Needed: 6,000 boxes a year that carry a motor's power receptacle and cover its lead entry. Datum: receptacle axis and the motor's flat seat; x forward, z up.

- Seat: a recess from x −21.8 to 29.8, 43 mm wide. An O-ring groove 2 mm wide runs round it, its centreline 38.4 × 47 mm, centred at x 4.
- Tapped M3 holes in the seat at (±4, ±11.6), open to the motor's inside.
- Lead window in the seat: 9 × 22 mm, centred at x −13.2.
- Earth screw with an 8 mm washer at (19.5, 10).
- Receptacle: 41 mm square flange with its underside at z 23.7, on a gasket 0.5 mm thick when squeezed; M3 screws on a 31.75 mm square, with toothed washers that bite through the shell's paint; 31.4 mm tail, with contacts reaching 12 mm below the flange.
- Earth the receptacle's shell to the motor.
- IP65.

Ribs, bosses and a drafted hollow come in one shot from a die, so the box is cast in A380. Only its two sealing faces are milled, and they stay free of paint. The lower one earths the box; the receptacle's shell, which stands on its gasket, is earthed through its screws.

The foot is 51 × 42.4 mm. Its 3.5 mm walls cover the 2 mm groove with 1 mm outside and 0.5 mm inside. The front wall is 5 mm at the foot and, as it leans in, thins to about 2.8 mm under the roof, which is 3 mm.

The fixing screws go inside the seal, where their open holes do no harm. They clamp two ears, 3.5 mm thick, and are reached through the 33.6 mm receptacle opening before the receptacle goes on. That opening also passes the 31.4 mm tail.

The top face is at 23.2 mm, which leaves the gasket its 0.5 mm. The receptacle's M3 threads are 7.5 mm deep and blind, in 7 mm bosses, so water cannot pass along them.

The model, in CadQuery:

```python
"""Connector box."""

from math import atan, radians, tan
import cadquery as cq

SIZE = 100
STOCK = 0.5
DRAFT = 1
PITCH = {2.5: 0.45, 3: 0.5, 4: 0.7, 5: 0.8}
CLEAR = {2.5: 2.9, 3: 3.4, 4: 4.5, 5: 5.5}
SEAT_DEPTH = 0.4
POWER_TOP = 94.5
POWER_FLANGE_T = 2.2
POWER_HOLES = 31.75
POWER_BARREL_L = 19
BOX_REAR, BOX_FRONT, BOX_LEAN, BOX_W, BOX_CORNER_R, BOX_EDGE_R = -21.5, 29.5, 3.5, 42.4, 1.8, 0.6
BOX_PAD, BOX_PAD_R, BOX_PAD_H = 40, 3.5, 1.2
BOX_WALL, BOX_FRONT_WALL, BOX_ROOF, BOX_HOLE_D = 3.5, 5, 3, 33.6
BOX_BOSS_D, BOX_BOSS_L, BOX_TAP = 7, 12, 7.5  # the receptacle's screw holes stay blind
BOX_SCREW, EAR_W, EAR_AT, EAR_T = (4, 11.6), 16, 8, 3.5  # the box is screwed down inside its seal, through the receptacle's hole
GASKET_GAP = 0.5
BOX_SEAT = SIZE / 2 - SEAT_DEPTH
BOX_L = BOX_FRONT - BOX_REAR
POWER_SEAT = POWER_TOP - POWER_BARREL_L - POWER_FLANGE_T
BOX_H = POWER_SEAT - GASKET_GAP - BOX_SEAT


def mirrored(x, y):
    return [(x, y), (-x, y), (-x, -y), (x, -y)]


BOX_SCREWS = mirrored(*BOX_SCREW)
POWER_SCREWS = mirrored(POWER_HOLES / 2, POWER_HOLES / 2)


def level(z):
    return cq.Workplane("XY", origin=(0, 0, z))


def tapped(part, points, z, size, depth):
    """Blind tapped holes at the points; the core hole runs three pitches deeper."""
    part = part.copyWorkplane(level(z)).pushPoints(points).hole(size, depth)
    return part.copyWorkplane(level(z)).pushPoints(points).hole(size - PITCH[size], depth + 3 * PITCH[size])


def drafted(sketch, z0, z1, draft=DRAFT):
    """A prism that is as drawn at z0 and narrows upward to z1."""
    return level(z0).placeSketch(sketch).extrude(z1 - z0, taper=draft)


def drafted_disc(diameter, point, z0, z1, draft=DRAFT):
    """A round prism that has its diameter at z0 and narrows downward to z1."""
    height = z0 - z1
    end_r = diameter / 2 - height * tan(radians(draft))
    return cq.Workplane(
        obj=cq.Solid.makeCone(diameter / 2, end_r, height, cq.Vector(*point, z0), cq.Vector(0, 0, -1))
    )


def box_room():
    """The inside of the connector box, less the two ribs whose feet are its ears."""
    length = BOX_L - BOX_WALL - BOX_FRONT_WALL
    return (
        cq.Sketch()
        .push([(BOX_REAR + BOX_WALL + length / 2, 0)])
        .rect(length, BOX_W - 2 * BOX_WALL)
        .reset()
        .vertices()
        .fillet(BOX_WALL)
        .reset()
        .push([(0, side * (EAR_AT + BOX_W / 2)) for side in (-1, 1)])
        .rect(EAR_W, BOX_W, mode="s")
        .reset()
        .vertices(cq.selectors.BoxSelector((-EAR_W / 2 - 1, -BOX_W, -1), (EAR_W / 2 + 1, BOX_W, 1)))
        .fillet(1.5)
        .reset()
    )


def box_hole():
    """The receptacle's hole runs on down to the ears."""
    return drafted_disc(BOX_HOLE_D, (0, 0), BOX_H + STOCK, EAR_T, 2)


def cast_connector_box():
    top, slope = BOX_H - BOX_PAD_H, tan(radians(DRAFT))
    side = [(-BOX_W / 2, -STOCK), (BOX_W / 2, -STOCK), (BOX_W / 2 - top * slope, top), (top * slope - BOX_W / 2, top)]
    # the front starts at the draft angle and curves back to its lean
    rise = top + STOCK
    bulge = tan((atan(BOX_LEAN / rise) - radians(DRAFT)) / 2) / 2
    front_middle = (BOX_FRONT - BOX_LEAN / 2 + bulge * rise, (top - STOCK) / 2 + bulge * BOX_LEAN)

    casting = (
        cq.Workplane("XZ")
        .moveTo(BOX_FRONT - BOX_LEAN, top)
        .lineTo(BOX_REAR + top * slope, top)
        .lineTo(BOX_REAR, -STOCK)
        .lineTo(BOX_FRONT, -STOCK)
        .threePointArc(front_middle, (BOX_FRONT - BOX_LEAN, top))
        .close()
        .extrude(BOX_W, both=True)
        .intersect(cq.Workplane("YZ").polyline(side).close().extrude(SIZE, both=True))
    )
    casting = casting.edges("not(<Z or >Z)").fillet(BOX_CORNER_R)
    casting = casting.faces(">Z").edges().fillet(BOX_EDGE_R)

    pad = cq.Sketch().rect(BOX_PAD, BOX_PAD).vertices().fillet(BOX_PAD_R).reset()
    casting = casting.union(drafted(pad, top, BOX_H + STOCK, 3))
    room = drafted(box_room(), -STOCK, top - BOX_ROOF, 1.5).faces(">Z").edges().fillet(0.6)
    casting = casting.cut(room)
    for point in POWER_SCREWS:
        casting = casting.union(drafted_disc(BOX_BOSS_D, point, top - 1, BOX_H - BOX_BOSS_L, 1.5))
    return casting.cut(box_hole())


box = cast_connector_box().intersect(cq.Workplane("XY").box(SIZE, SIZE, BOX_H, centered=(True, True, False)))
box = box.copyWorkplane(level(EAR_T)).pushPoints(BOX_SCREWS).hole(CLEAR[3], EAR_T)
box = tapped(box, POWER_SCREWS, BOX_H, 3, BOX_TAP)

result = box
```
